In a mower's battery, this conductor joins the two parallel cells at one end of the pack and hands their current to a wire.

The cells are 18650s, one above the other, with their end faces in one plane. From the midpoint between them, the centres lie 9.2 mm up and down. A 2.2 mm wire from the protection board arrives 20 mm above the midpoint and 3.5 mm toward the next cells. There is 0.5 mm of room in front of the cells, and the next conductor begins 14 mm to the side.

The wire carries 15 A at most, half from each cell. The cells can't bear soldering heat on their poles. The pack is sealed, but shakes with the mower. We use 120,000 a year.

Since the cells can't be soldered, the strip must suit spot welding. I use steel DC01 strip with a nickel coat, 0.3 mm thick: its resistance puts the heat into the weld, where copper would carry it off. It is pierced and blanked in one stroke.

The strip is 10 mm wide, which leaves 9 mm to the next conductor. It is 35.4 mm long and not centred: it ends 5 mm beyond the lower cell's centre, but runs 12 mm past the upper one's. That tail takes the wire, so the soldering heat stays away from the pole.

From the upper weld to the wire, 11 mm of 3 mm² steel have about 0.5 mΩ. At 15 A that makes 0.1 W, which the strip sheds easily. There is a 2.5 mm hole at the midpoint, and the corners have a radius of 2 mm, so they don't cut the wires' insulation.

Each pack has two of these strips, and one sits on plus poles. There it crosses the rims of the cans, which are minus and lie only 1.2 mm behind it. The cells' thin sleeves aren't enough between them: if shaking or the soldering iron breaks a sleeve, the strip can short the cells, which may catch fire. So before this strip is welded on, each of its two plus poles gets a self-adhesive ring of insulating paper, 0.2 mm thick, 18 mm outside and with an 8 mm hole. The ring covers the rim and leaves the pole free for the weld. It takes up 0.2 of the 1.2 mm, so the strip still lies flat on the poles. The rings belong on the cells, so the model below is the strip alone.

CAD program (CadQuery, mm):

```python
"""End strip. The origin is the midpoint between the cells, on their end faces; +y is up, and +z points away from the cells."""

import cadquery as cq

CELL_D = 18.4
STRIP_T = 0.3

# On plus poles, each cell gets its ring of insulating paper before the strip is welded on
result = (
    cq.Workplane("XY")
    .center(0, 3.5)
    .rect(10, CELL_D + 17)
    .extrude(STRIP_T)
    .edges("|Z")
    .fillet(2)
    .faces(">Z")
    .workplane(origin=(0, 0, 0))
    .hole(2.5)
)
```
